A robot arm of about 140 kg is slung from two eyes, one on each side of its turret. This part provides one eye. It bolts to two flat pads with M8 threads. Taking the rear thread as zero, the other lies 42 mm forward at the same height, and the eye's centre must be 34 mm behind and 34 mm above zero, where the arm hangs in balance. It takes a 16 mm shackle pin. Allow 1.4 kN per eye, which doubles the static share, with the sling up to 30° inward from the vertical. The bracket stays on the arm in a dry factory. The yearly need is 2,400.

The inward pull decides the thickness. With 1.4 kN upright, its sideways part is 1.4 × tan 30° = 0.81 kN, acting 48 mm from the rear screw. That bends the plate with 39 N·m across a section about 60 mm wide. In 7.94 mm plate the stress is about 62 MPa, well below the 235 MPa yield of S235.

A flat plate fits either side of the turret, so both brackets are the same laser-cut piece, painted yellow to show where to lift. The eye is 20 mm, loose round the 16 mm pin. About 14 mm of plate remains between it and the sloping top edge, which is ample for the sling's pull of 1.4 / cos 30° = 1.6 kN. The two screw holes are 9 mm. The plate rises further at its front than the eye needs.

CAD program (CadQuery, mm):

```python
"""Lifting bracket. x runs forward and y upward; the rear screw hole, the brief's zero, is at (-24, 375)."""

import cadquery as cq

M8_CLEAR = 9

BRACKET_HOLES = [(-24, 375), (18, 375)]
BRACKET_T, BRACKET_EYE = 7.94, (-58, 409)
# corners (u, v, corner radius)
BRACKET = [(-86, 356, 12), (32, 356, 8), (32, 388, 8), (6, 398, 10), (6, 456, 12), (-88, 424, 10)]

part = cq.Workplane("XY").polyline([(u, v) for u, v, _ in BRACKET]).close().extrude(BRACKET_T)
for u, v, radius in BRACKET:
    corner = cq.selectors.NearestToPointSelector((u, v, BRACKET_T / 2))
    part = part.edges("|Z").edges(corner).fillet(radius)

for d, centres in ((M8_CLEAR, BRACKET_HOLES), (20, [BRACKET_EYE])):
    part = part.faces(">Z").workplane(origin=(0, 0, 0)).pushPoints(centres).hole(d)

result = part
```
